The two bearing supports of a ball screw are bolted to the top of a 150 mm square steel tube with 6 mm walls. Their seats are milled 2 mm into the wall, which leaves too little for threads. Provide thread from the inside.

Datum is the middle of the support at the drive end. It has four M6 screws, ±27 mm across the tube and ±7.5 mm along it. They pass through clearance holes in the wall and end 8 mm below its underside. The other support has only two, ±27 mm across. A 42 mm hole for a belt has its centre 39 mm from the datum along the tube. Both places lie within 70 mm of an open tube end.

The screw pushes along the tube with up to 1,000 N, 28 mm above the seat. Two per machine, 60 a year.

With 4 mm of wall left, an M6 thread would have four turns. A 10 mm bar welded under the wall gives the screws 8 mm of thread, more than one diameter.

The pull is modest: 1,000 N × 28 mm, over screws 15 mm apart, is 1.9 kN for two of them, so under 1 kN each. S235 is enough, and it welds to the tube.

The pad is sawn from flat bar, 80 × 30 × 10 mm. The 80 mm leaves 13 mm beyond the outer screws. The 30 mm is set by the belt hole, whose edge is 18 mm from the middle; the pad stops 3 mm short of it. Both places can be reached with a welding torch from the tube's end.

Both pads get four M6 threads. At the support with two screws, one pair stays empty, and only one part has to be kept.

The model, in OpenSCAD:

```openscad
/*
Seat pad. Inside the beam, under a ball screw support

The origin is on the floor, under the pad's middle: x runs along the tube, y across it, and the pad's top is at z = 1045.
*/

$fn = 96;
eps = 0.1;

BEAM_W = 150;
BEAM_LOW = 901;
TUBE_T = 6;
BEAM_TOP = BEAM_LOW + BEAM_W;
SEAT_PAD_T = 10;
SEAT_PAD_SIZE = [30, 80];
FIXED_SCREWS_D = 6;
FIXED_SCREWS_X = 7.5;
FIXED_SCREWS_Y = 27;

// Threads at their major diameter
module tapped_through(d, t) {
    translate([0, 0, -eps])
        cylinder(d = d, h = t + 2 * eps);
}

translate([0, 0, BEAM_TOP - TUBE_T - SEAT_PAD_T])
    difference() {
        translate([-SEAT_PAD_SIZE[0] / 2, -SEAT_PAD_SIZE[1] / 2, 0])
            cube([SEAT_PAD_SIZE[0], SEAT_PAD_SIZE[1], SEAT_PAD_T]);
        for (x = [-1, 1] * FIXED_SCREWS_X, y = [-1, 1] * FIXED_SCREWS_Y)
            translate([x, y, 0])
                tapped_through(FIXED_SCREWS_D, SEAT_PAD_T);
    }
```
